Connector face of a rack-mount RF generator, indoors, 300 a year; it keeps RF in. Positions are x/z from the middle of the case's lower edge, seen from outside.

Sides: inner faces x ±213.5, fixings z 29.5, 119.5.
Covers: inner faces z 1.5, 147.5, fixings x ±70. All these lie 10 mm in.
Fan, 0.6 kg, outside, on a perforated steel screen that closes its opening to RF: 125.5/66.5, bore 114, M4 on 105 square; lead 50.5/57, earth 50.5/77.5.
Breaker nose, 60x37.5: −132/74.
N jack, 25.4 square: −186/119. Its inside bracket, 49 wide, fixes at −206/133.5, −166/133.5 and reaches the cover.
Ribbon sockets, 15x68.5: −47.5/99, −22/99.
D-subs, 12.5x53: 4.5/87, 25.5/87.
BNCs, 12.5: −66/122, −66/101.5.
Interlock, M12 with flat: −66/81.
Fieldbus, 19: 17/128.
Socket board, M3: −72.5/135, −72.5/63, 30.5/135, 15/63.
Mains terminals: three 11.5 barrels, 16.7 pitch, round −48.5/32; M4 66.8 apart; cover posts 66.8x39 round −48.5/28.5.
Earth, M5: −119.5/15.
Partition, M4: 46/100.5, 46/131.5.

Nearly every cable enters through this one sheet, so its job is to put each opening in the right place and still close the case. I chose 1.5 mm steel, punched, folded and zinc-plated. Bare zinc conducts, so the earth stud and the overlapping flanges make contact without scraping off paint.

All four edges turn in 16 mm, to lie against the sides and covers. Eight drawn collars in these lips give 2.8 mm of M3 thread each. The top lip starts at x −161, since the jack's bracket fills the corner beyond it.

The jack sits in a 26.4 mm notch, open at the top. The breaker's window leaves 1 mm all round its nose. The sockets are held by their own board, so their openings are clearance cut-outs too. Only the interlock's hole has a flat, which stops its socket turning when the plug's ring is tightened.

Seven 5.4 mm holes take pressed-in M4 nuts for fan, terminal block and fan earth. These can then be screwed on from outside.

CAD program (CadQuery, mm):

```python
"""Rear panel."""

import math

import cadquery as cq

RIGHT, FRONT, UP = cq.Vector(1, 0, 0), cq.Vector(0, 1, 0), cq.Vector(0, 0, 1)
LEFT = -RIGHT
DOWN = -UP

T = 1.5
BEND, LIP, INSET = 2 * T, 16, 10  # from a corner to the end of its bend, its flange and its screws
COLLAR = 1.3  # a collar gives 2.8 of M3 thread, more than a nut: the screw breaks first
CLEAR = {3: 3.4, 4: 4.5, 5: 5.5}
CLINCH_D = 5.4
WIDTH, HEIGHT = 430, 149
SIDE_X, INNER_X, MID_Z = WIDTH / 2, WIDTH / 2 - T, HEIGHT / 2
END_LIP_X = 198
END_LIP_H = 134
WALL_SCREW_PITCH = 45
WALL_TAB_Z = 116
OUTLET_X, OUTLET_Z, OUTLET_NOTCH, OUTLET_SCREW_Z, OUTLET_SCREW_PITCH = -186, 119, 26.4, 133.5, 40
BREAKER_X, BREAKER_Z, BREAKER_WINDOW = -132, 74, (62, 39.5)
BLOCK_X, BLOCK_Z, BLOCK_POLE, POST_Z, POST_PITCH = -48.5, 32, 16.7, 28.5, 39
EARTH_X = -119.5
EARTH_Z = 15
ROUND_X, ROUND_Z, ROUND_PITCH = -66, 101.5, 20.5
KEY_FLAT = 1  # keeps the interlock socket from turning in the panel
RIBBON_XS = (-47.5, -22)
RIBBON_Z = 99
RIBBON_WINDOW = (16.5, 70)
DSUB_XS = (4.5, 25.5)
DSUB_Z = 87
DSUB_WINDOW = (13, 55.5)
BUS_X = 17
BUS_Z = 128
BUS_HOLE = 22
FAN_X = 125.5
FAN_Z = 66.5
FAN_HOLES = 105
FAN_BORE = 114
LEAD_X, LEAD_Z, FAN_EARTH_Z, WALL_SCREW_X = 50.5, 57, 77.5, 46


def corners(x, z, dx, dz):
    return [(x + i * dx / 2, z + j * dz / 2) for i in (-1, 1) for j in (-1, 1)]


def pair(x, z, dx, dz):
    return [(x + i * dx / 2, z + i * dz / 2) for i in (-1, 1)]


WALL_REAR_SCREWS = pair(WALL_SCREW_X, WALL_TAB_Z, 0, 31)
OUTLET_SCREWS = pair(OUTLET_X, OUTLET_SCREW_Z, OUTLET_SCREW_PITCH, 0)
BLOCK_SCREWS = pair(BLOCK_X, BLOCK_Z, 4 * BLOCK_POLE, 0)
TERMINAL_POSTS = corners(BLOCK_X, POST_Z, 4 * BLOCK_POLE, POST_PITCH)
SPACER_SCREWS = [(-72.5, 135), (-72.5, 63), (30.5, 135), (15, 63)]
CLINCH_NUTS = BLOCK_SCREWS + corners(FAN_X, FAN_Z, FAN_HOLES, FAN_HOLES) + [(LEAD_X, FAN_EARTH_Z)]

# Where the cover and side screws meet the flanges, and the way they point
COVER_SCREWS = [
    (cq.Vector(x, INSET, z), way) for z, way in ((T, UP), (HEIGHT - T, DOWN)) for x in (-70, 70)
]
SIDE_SCREWS = [
    (cq.Vector(k * INNER_X, INSET, MID_Z + j * WALL_SCREW_PITCH), LEFT * k) for k in (-1, 1) for j in (-1, 1)
]


def flange(corner, web, way, length, leg=LIP, t=T):
    """A right-angle bend and its leg. From the middle of the outer corner the sheet lies along web, the leg along way."""
    outer = 2 * t - 2 * t * math.sqrt(0.5)
    inner = 2 * t - t * math.sqrt(0.5)
    return (
        cq.Workplane(cq.Plane(origin=corner, xDir=web, normal=web.cross(way)))
        .moveTo(2 * t, 0)
        .threePointArc((outer, outer), (0, 2 * t))
        .lineTo(0, leg)
        .lineTo(t, leg)
        .lineTo(t, 2 * t)
        .threePointArc((inner, inner), (2 * t, t))
        .close()
        .extrude(length / 2, both=True)
    )


def windows(points, width, height):
    return cq.Workplane("XZ").pushPoints(points).rect(width, height).extrude(-T)


def holes(points, d):
    return cq.Workplane("XZ").pushPoints(points).circle(d / 2).extrude(-T)


def rod(point, way, d):
    """A cylinder as long as a collar's thread, from the outer face of the sheet inwards."""
    return cq.Workplane(cq.Plane(origin=point, xDir=FRONT, normal=way)).circle(d / 2).extrude(T + COLLAR)


# A pan that closes one end of the case
top_from = -161
panel = (
    cq.Workplane("XZ", origin=(0, 0, MID_Z))
    .rect(2 * (INNER_X - BEND), HEIGHT - 2 * (T + BEND))
    .extrude(-T)
    .union(flange((0, 0, T), UP, FRONT, 2 * END_LIP_X))
    .union(flange(((top_from + END_LIP_X) / 2, 0, HEIGHT - T), DOWN, FRONT, END_LIP_X - top_from))
)
for k in (-1, 1):
    panel = panel.union(flange((k * INNER_X, 0, MID_Z), LEFT * k, FRONT, END_LIP_H))

interlock = (
    holes([(ROUND_X, ROUND_Z - ROUND_PITCH)], 2 * 6.1)
    .cut(windows([(ROUND_X, ROUND_Z - ROUND_PITCH - 6.1)], 12, 2 * KEY_FLAT))
)

panel = (
    panel
    .cut(windows([(OUTLET_X, OUTLET_Z - OUTLET_NOTCH / 2 + HEIGHT / 2)], OUTLET_NOTCH, HEIGHT))
    .cut(windows([(BREAKER_X, BREAKER_Z)], *BREAKER_WINDOW))
    .cut(windows([(x, RIBBON_Z) for x in RIBBON_XS], *RIBBON_WINDOW))
    .cut(windows([(x, DSUB_Z) for x in DSUB_XS], *DSUB_WINDOW))
    .cut(interlock)
    .cut(holes([(FAN_X, FAN_Z)], FAN_BORE))
    .cut(holes([(BUS_X, BUS_Z)], BUS_HOLE))
    .cut(holes([(ROUND_X, ROUND_Z + ROUND_PITCH), (ROUND_X, ROUND_Z)], 13))
    .cut(holes([(LEAD_X, LEAD_Z), (BLOCK_X, BLOCK_Z), *pair(BLOCK_X, BLOCK_Z, 2 * BLOCK_POLE, 0)], 12))
    .cut(holes([(EARTH_X, EARTH_Z)], CLEAR[5]))
    .cut(holes(WALL_REAR_SCREWS, CLEAR[4]))
    .cut(holes(OUTLET_SCREWS + SPACER_SCREWS + TERMINAL_POSTS, CLEAR[3]))
    .cut(holes(CLINCH_NUTS, CLINCH_D))
)

# Drawn collars, tapped M3
for point, way in COVER_SCREWS + SIDE_SCREWS:
    panel = panel.union(rod(point, way, 3 + T)).cut(rod(point, way, 3))

result = panel
```
